Four uprights join the lower and upper rails at the corners of the welded steel frame of a 230 kg wheeled robot. Measured from an upright's foot, 40 mm square rails and cross tubes butt against its two inner faces with their centres at 20 and 180 mm, a 40 mm rail rests on its top end at 496 mm, a 40 mm stay meets one outer face at 290 mm, and plates 2 and 8 mm thick are welded across its outer faces and those of the neighbouring tubes. A 3 mm belly plate, screwed to the lower rails, lies against its foot. At worst the robot stands on two diagonal wheels and one upright takes half the weight, 1,130 N; it works outdoors in dust and wheel spray, and 40 are needed a year.

The load is small, so the joints decide the section. I use S235 square tube, 40 × 40 × 3, sawn square to 496 mm. Its area is about 430 mm², so 1,130 N gives 2.6 MPa.

At 40 mm wide, its faces lie flush with those of the rails. The plates then bridge post and rail without packing, and the top rail covers the open upper end fully. The foot is open too: the belly plate covers it, but for a gap of about 2 mm where the plate's rounded corner misses the outer corner of the bore. Spray that gets in there can drain out again, and at 2.6 MPa the wall can spare what slow rust takes from its bare inside. A closed tube offers a flat face to every tube and plate that meets it. The 3 mm wall takes a MIG weld without much risk of burning through.

It has no holes and no handed features, so all four are the same piece and need only the saw.

The model, in CadQuery:

```python
"""Corner post."""

import cadquery as cq

TUBE, TUBE_WALL, TUBE_R = 40, 3, 4
LOW_Z = 120
TOP_Z = 616


def make_box_tube(length, side=TUBE, wall=TUBE_WALL):
    """Square tube along x, about its middle."""
    outer_r = TUBE_R + wall - TUBE_WALL
    inner_r = TUBE_R - TUBE_WALL
    bore = (
        cq.Workplane("XY")
        .box(length, side - 2 * wall, side - 2 * wall)
        .edges("|X")
        .fillet(inner_r)
    )
    return (
        cq.Workplane("XY")
        .box(length, side, side)
        .edges("|X")
        .fillet(outer_r)
        .cut(bore)
    )


length = TOP_Z - LOW_Z

result = make_box_tube(length)
```
